Design the visible face of a wall-mounted car charger. It hangs in plain view outdoors for years, at -25 to 40 °C, takes IK10 blows (20 J) and shows no screws. The whole station may weigh 12 kg, so keep the face light.

Sizes are in mm: x from the centre line, y up from the housing's lower edge, z from the wall.

- **Hood:** 300 wide. Its top strip ends at y = 275, with its back at z = 108. Cover everything from there down to y = 0.
- **Lens:** stands out to z = 110 and must end flush. It is gabled: 40 wide, sill y = 119, eaves 149.5, ridge 163.8, corners of radius 3. A card reader's coil lies inside it, 2 under the face; metal in front would screen it.
- **Brackets:** aluminium, 2 thick and 60 wide, flat on the face's back at z = 108. Two tongues at x = ±80 cover y = 240 to 283, two foot angles at x = ±45 cover y = 14 to 34.

4,000 a year.

The face is a flat sheet, 300 x 274 mm, laser cut from 2 mm aluminium 5052-H32. It weighs 161 cm³ × 2.68 g/cm³ = 0.43 kg; in steel it would be 1.26 kg. A scratch in the coat does not rust either.

Its back lies at z = 108, so 2 mm of sheet brings the front to z = 110, flush with the lens. The upper edge stops 1 mm below the hood's strip.

The brackets are spot welded to the back, which leaves the front free of screws. They are aluminium too, so they weld to it. Their laps stay bare until then; the powder coat comes afterwards.

The window follows the lens with a gap of 1 mm all round: 42 mm wide, sill at y = 118, eaves at 150, ridge at 165. The coil therefore has no metal in front of it. The window's corners have a radius of 3 mm. All edges are broken by 0.3 mm, for the hand and for the powder, which runs thin on sharp edges.

CAD program (CadQuery, mm):

```python
"""Front plate. Its back is z = 0 here, and lies 108 from the wall; x and y are as on the station."""

import cadquery as cq

SIZE = 300
STRIP = 25
ALU = 2
BRUSHED = 0.3  # the plate's edges are broken so far after cutting
PLATE_H = SIZE - STRIP - 1
WINDOW, WINDOW_Y = (42, 32, 47), 118  # wide, to the eaves, to the ridge; its sill


def gable(wide, eaves, ridge):
    return (
        cq.Workplane("XY")
        .polyline([(-wide / 2, 0), (wide / 2, 0), (wide / 2, eaves), (0, ridge), (-wide / 2, eaves)])
        .close()
        .extrude(ALU)
        .edges("|Z")
        .fillet(wide / 14)
    )


brushed = True

plate = (
    cq.Workplane("XY")
    .box(SIZE, PLATE_H, ALU, centered=(True, False, False))
    .edges("|Z")
    .fillet(1)
    .cut(gable(*WINDOW).translate((0, WINDOW_Y, 0)))
)
if brushed:
    plate = plate.faces("|Z").edges().chamfer(BRUSHED)

result = plate
```
